Below the grip of a hand blender, a smooth metal skin must cover the motor housing, help to hold its two plastic halves together and stand wet hands and wiping. The grip ends in a shoulder 56 mm across, above a housing 54.4 mm across; 94 mm lower, a band 63.8 mm across closes the other end, with a 3 mm high spigot of 60.5 mm that enters the skin. At front and rear the grip sends a tongue 16.6 mm down from the shoulder, about 40 mm wide near its root, that lies flush with the skin; 150,000 a year.

Stainless 304 stands the water and polishes to a kitchen finish. At this volume the skin is deep drawn as a cup, and trimming takes off its rim and its bottom and cuts the notches.

It tapers from 62 mm below to 56 mm above, flush with the shoulder. That slope, about 1.8 degrees a side, also opens the wall toward the mouth, as drawing likes. The sheet is 0.61 mm thick, which leaves about 0.2 mm round the housing at the top and 0.15 mm round the band's spigot.

There are no holes or tabs: the sleeve is trapped between shoulder and band. It is 93.8 mm long, so each trimmed edge has 0.1 mm of room, and the notches are 0.1 mm larger than the tongues all round. The tongues keep it from turning.

The part in CadQuery (millimetres):

```python
"""Sleeve."""

import cadquery as cq

SLEEVE_Z = 257
GRIP_Z = 351
NOTCH = [(0, -18, 70), (17.5, -14.5, 3), (20, -1.5, 4.5), (27, 0), (30, 0), (30, 5)]  # right half
TRIM = 0.1  # room for the trimmed edge of a drawn shell
SLEEVE_T = 0.61
SLEEVE = [(31, SLEEVE_Z - GRIP_Z + TRIM), (28, -TRIM)]


def profile(corners):
    """A wire in the XZ plane through corners (x, z) or (x, z, fillet)."""
    wire = cq.Wire.makePolygon([cq.Vector(c[0], 0, c[1]) for c in corners], close=True)
    for x, z, radius in (c for c in corners if len(c) > 2):
        point = cq.Vector(x, 0, z)
        corner = min(wire.Vertices(), key=lambda v: (v.Center() - point).Length)
        wire = wire.fillet2D(radius, [corner])
    return wire


def mirrored(corners):
    return [(-x, *rest) for x, *rest in corners[::-1]]


# The notches of the sleeve
notch = (
    cq.Workplane("XZ")
    .add(profile(NOTCH + mirrored(NOTCH[1:])))
    .toPending()
    .offset2D(TRIM, "arc")
    .extrude(40, both=True)
)

(foot_r, foot), (top_r, top) = SLEEVE
sleeve = (
    cq.Workplane("XZ")
    .polyline([*SLEEVE, (top_r - SLEEVE_T, top), (foot_r - SLEEVE_T, foot)])
    .close()
    .revolve(360, (0, 0, 0), (0, 1, 0))
    .cut(notch)
)

result = sleeve
```
